A robot's wire feeder is live at welding voltage, about 36 V while welding, and it stands on an earthed steel bracket. Something has to keep the two apart and carry the feeder's 100 N.

The feeder's foot is 84 × 94 mm with 6 mm corners. Measured from the middle of one long edge of the foot, its four M6 threads lie 14 and 70 mm in, and 33 mm to either side. The screws come up through the bracket in insulating bushes, whose 9 mm shanks stand 3 mm above the bracket's top. Cable glands leave about 6 mm free beside the foot on one side. Expect metal dust and some damp. 800 pieces a year.

I use a flat plate of acetal, which insulates well, takes up little water and bears the clamped foot without trouble. At this number a laser-cut blank needs no tool, and the edges can stay as cut.

The plate is 5 mm thick and 88 × 98 mm, so it stands out 2 mm all round the foot. Dust that bridges the edge has to cover 2 + 5 = 7 mm from feeder to bracket. The 2 mm also fits easily beside the glands.

Four 9.4 mm holes take the bushes' shanks. These rise 3 mm into the plate and end 2 mm below the feeder, so each screw is covered where it passes the steel and the bush never props the feeder up.

The part in build123d (millimetres):

```python
"""Feeder insulator.

Z points up: the plate lies on the bracket at z = 96 and bears the feeder's foot at z = 101.
The middle of the foot's long edge, from which its threads are measured, is at x = 86, y = -3, and they lie in from it toward +X.
"""

import math
from dataclasses import dataclass
from build123d import *

POINT, JIG_POINT, LARGEST_POINTED = 140, 118, 25  # angle of the drills; larger ones are flat
PITCH = {3: 0.5, 4: 0.7, 5: 0.8, 6: 1, 8: 1.25, 10: 1.5, 12: 1.75, 16: 2}
CORE_DRILL = {3: 2.5, 4: 3.3, 5: 4.2, 6: 5, 8: 6.8, 10: 8.5, 12: 10.2, 16: 14}
CLEARANCE = {3: 3.4, 4: 4.5, 5: 5.5, 6: 6.6, 8: 9, 10: 11, 12: 13.5, 16: 18}
COUNTERBORE = {3: 6.5, 4: 7.5, 5: 9.5, 6: 11, 8: 15, 10: 18, 12: 20}


def point(axis, h, u=0.0, v=0.0):
    """The point at h along an axis; u and v are the two other coordinates, in the order x, y, z."""
    return Vector({"X": (h, u, v), "Y": (u, h, v), "Z": (u, v, h)}[axis[-1]])


def sense(way):
    return -1 if way[0] == "-" else 1


def facing(way, h, u=0.0, v=0.0, turn=0.0):
    """The place whose Z looks along way ("+X", "-Y", ...), and whose X is turned from u toward v."""
    return Location(Plane(point(way, h, u, v), x_dir=point(way, 0, *polar(1, turn)), z_dir=point(way, sense(way))))


def polar(r, angle, centre=(0, 0)):
    return centre[0] + r * math.cos(math.radians(angle)), centre[1] + r * math.sin(math.radians(angle))


def grid(us, vs):
    return tuple((u, v) for u in us for v in vs)


def oblong(u0, u1, v0, v1, r):
    """A rectangle with round corners, as circles for outline()."""
    return (u0 + r, v0 + r, r), (u1 - r, v0 + r, r), (u1 - r, v1 - r, r), (u0 + r, v1 - r, r)


def corners(circles, inset=0.0):
    """For each of the circles (u, v, r), taken anticlockwise: its radius and the angles at which the outline meets and leaves it."""
    normals = [math.degrees(math.atan2(b[1] - a[1], b[0] - a[0]) - math.acos((a[2] - b[2]) / math.dist(a[:2], b[:2]))) for a, b in zip(circles, (*circles[1:], circles[0]))]
    turns = [(normals[k] - normals[k - 1]) % 360 - 360 * (c[2] < 0) for k, c in enumerate(circles)]
    return [(c[:2], c[2] - inset, normals[k - 1], normals[k - 1] + turns[k]) for k, c in enumerate(circles)]


def outline(axis, h, circles, inset=0.0):
    """The wire of arcs and tangents round circles (u, v, r) at level h; a negative r is a hollow corner."""
    if len(circles) == 1:
        return Wire.make_circle(circles[0][2] - inset, Plane(facing("+" + axis[-1], h, *circles[0][:2])))
    arcs = [[point(axis, h, *polar(r, a, centre)) for a in (a0, (a0 + a1) / 2, a1)] for centre, r, a0, a1 in corners(circles, inset)]
    return Wire([edge for arc, after in zip(arcs, arcs[1:] + arcs[:1]) for edge in (Edge.make_three_point_arc(*arc), Edge.make_line(arc[2], after[0]))])


def prism(axis, circles, h0, h1, inset=0.0):
    return Solid.extrude(Face(outline(axis, h0, circles, inset)), point(axis, h1 - h0))


def spun(axis, profile, centre=(0, 0)):
    """A body of revolution from corners (diameter, level), or (diameter, level, radius) where a corner is rounded."""
    spots = [point(axis, p[1], centre[0] + p[0] / 2, centre[1]) for p in profile]
    section = Face(Wire.make_polygon(spots))
    for spot, p in zip(spots, profile):
        if len(p) > 2:
            section = section.fillet_2d(p[2], [min(section.vertices(), key=lambda v: (Vector(v) - spot).length)])
    return Solid.revolve(section, 360, Axis(point(axis, 0, *centre), point(axis, 1)))


@dataclass(frozen=True)
class Holes:
    """Like holes drilled from the side way. kind: "drilled", "flat", "reamed" or "tapped"; over: stock above the mouth that they clear too."""
    way: str
    mouth: float
    spots: tuple
    d: float
    depth: float
    kind: str = "drilled"
    over: float = 0.0
    pitch: float = 0.0
    jig: bool = False  # reamed in a jig: to the floor, behind a plain twist drill

    @property
    def lead(self):
        return self.pitch or PITCH[self.d]

    @property
    def drill(self):
        """Diameter and full depth of the drilled hole."""
        if self.kind == "tapped":
            return self.d - self.pitch if self.pitch else CORE_DRILL[self.d], self.depth + 2.5 * self.lead
        return (self.d - 0.2, self.depth + (not self.jig)) if self.kind == "reamed" else (self.d, self.depth)

    def places(self):
        return [facing(self.way, self.mouth, *spot) for spot in self.spots]

    def solids(self):
        (d, depth), s = self.drill, sense(self.way)
        cone = 0 if self.kind == "flat" or d > LARGEST_POINTED else d / 2 / math.tan(math.radians((JIG_POINT if self.jig else POINT) / 2))
        profile = [(0, -self.over), (self.d, -self.over), (self.d, self.depth), *[(d, self.depth), (d, depth)] * (d < self.d), (0, depth + cone)]
        return [spun(self.way, [(a, self.mouth - s * b) for a, b in dict.fromkeys(profile)], spot) for spot in self.spots]


@dataclass(frozen=True)
class Screws:
    """Socket screws whose heads look along way and bear at seat; their thread begins at face."""
    d: int
    length: int
    way: str
    seat: float
    face: float
    spots: tuple

    def places(self):
        return [facing(self.way, self.seat, *spot) for spot in self.spots]

    def clear(self, beyond=0.5):
        return Holes(self.way, self.seat, self.spots, CLEARANCE[self.d], abs(self.seat - self.face) + beyond)

    def sunk(self, mouth, over=0.0):
        return Holes(self.way, mouth, self.spots, COUNTERBORE[self.d], abs(mouth - self.seat), "flat", over)

    def tapped(self, depth=0.0):
        return Holes(self.way, self.face, self.spots, self.d, depth or self.length - abs(self.seat - self.face) + 2 * PITCH[self.d], "tapped")


def cuts(*features):
    return [solid for feature in features for solid in feature.solids()]


BRACKET_PAD = 91
BRACKET_SHEET = 5


@dataclass(frozen=True)
class Blank:
    """A laser-cut flat between two levels: its outline, and holes that are (u, v, diameter) or, as slots, tuples of circles."""
    axis: str
    low: float
    thickness: float
    circles: tuple
    holes: tuple
    drilled: tuple = ()


FEEDER_FOOT = BRACKET_PAD + BRACKET_SHEET + 5
FEEDER_WASHER, BUSH_COLLAR = (6.4, 18, 1.6), 5  # ISO 7093
FEEDER_SCREWS = Screws(6, 25, "-Z", BRACKET_PAD - BUSH_COLLAR - FEEDER_WASHER[2], FEEDER_FOOT, grid((100, 156), (-36, 30)))  # the feeder is at welding voltage: they pass the bracket in bushes
FEEDER_BUSH_HOLE = 9.4
FEEDER_INSULATOR = Blank("Z", BRACKET_PAD + BRACKET_SHEET, 5, oblong(84, 172, -52, 46, 6), tuple((*spot, FEEDER_BUSH_HOLE) for spot in FEEDER_SCREWS.spots))
b = FEEDER_INSULATOR

with BuildPart() as plate:
    add(prism(b.axis, b.circles, b.low, b.low + b.thickness))
    add([prism(b.axis, h if isinstance(h[0], tuple) else ((h[0], h[1], h[2] / 2),), b.low - 1, b.low + b.thickness + 1) for h in b.holes] + cuts(*b.drilled), mode=Mode.SUBTRACT)

result = plate.part
```
